Two linear ball bushes guide a 16 mm rod in a single straight bore. Something has to keep them apart, each against its own circlip.

- Bore 28 mm; bushes 28 mm across and 37 mm long.
- The circlips' inner faces are 121 mm apart.
- Only the bushes' outer shells may be touched, and the rod must run free.
- Axial load: the bushes' friction, some tens of newtons, reversing with each stroke.
- The second circlip must snap in without force on the stack.
- Light oil is present.
- 600 a year.

The gap between the bushes is 121 − 2 × 37 = 47 mm. The spacer is 46.9 mm long, so 0.1 mm of play lets the last circlip enter its groove, and the bushes can hardly move.

A plain sleeve turned from 6061 tube is enough for such a small load. Outside it is 27.8 mm, which slides into the 28 mm bore. Inside it is 23 mm: the 2.4 mm wall presses on the bushes' shells near their rim, and 3.5 mm stays free all round the rod.

Both ends have 0.3 mm chamfers, so it goes in either way round and does not scrape the bore.

CAD program (build123d, mm):

```python
"""Bush spacer."""

from build123d import *

BRACKET_Z = (50, 179)
BALL_BUSH = (16, 28, 37)
BALL_BUSH_SUNK = 4
BALL_BUSH_Z = (BRACKET_Z[0] + BALL_BUSH_SUNK, BRACKET_Z[1] - BALL_BUSH_SUNK - BALL_BUSH[2])


def outline(points, plane=Plane.XY):
    """A closed figure through corners (u, v) or (u, v, radius)."""
    with BuildSketch(plane) as figure:
        with BuildLine():
            Polyline(*[p[:2] for p in points], close=True)
        make_face()
        for u, v, radius in [p for p in points if len(p) == 3]:
            fillet(figure.vertices().sort_by_distance((u, v, 0))[0], radius)
    return figure.sketch


def turned(points, mode=Mode.ADD):
    """A half section (radius, z), revolved about z."""
    revolve(outline(points, Plane.XZ), Axis.Z, mode=mode)


def sleeve(bore, d, length, edge=0.3, z=0):
    r, s = d / 2, bore / 2
    turned([(s + edge, z), (r - edge, z), (r, z + edge), (r, z + length - edge), (r - edge, z + length), (s + edge, z + length), (s, z + length - edge), (s, z + edge)])


with BuildPart() as spacer:
    sleeve(23, BALL_BUSH[1] - 0.2, BALL_BUSH_Z[1] - BALL_BUSH_Z[0] - BALL_BUSH[2] - 0.1)

result = spacer.part
```
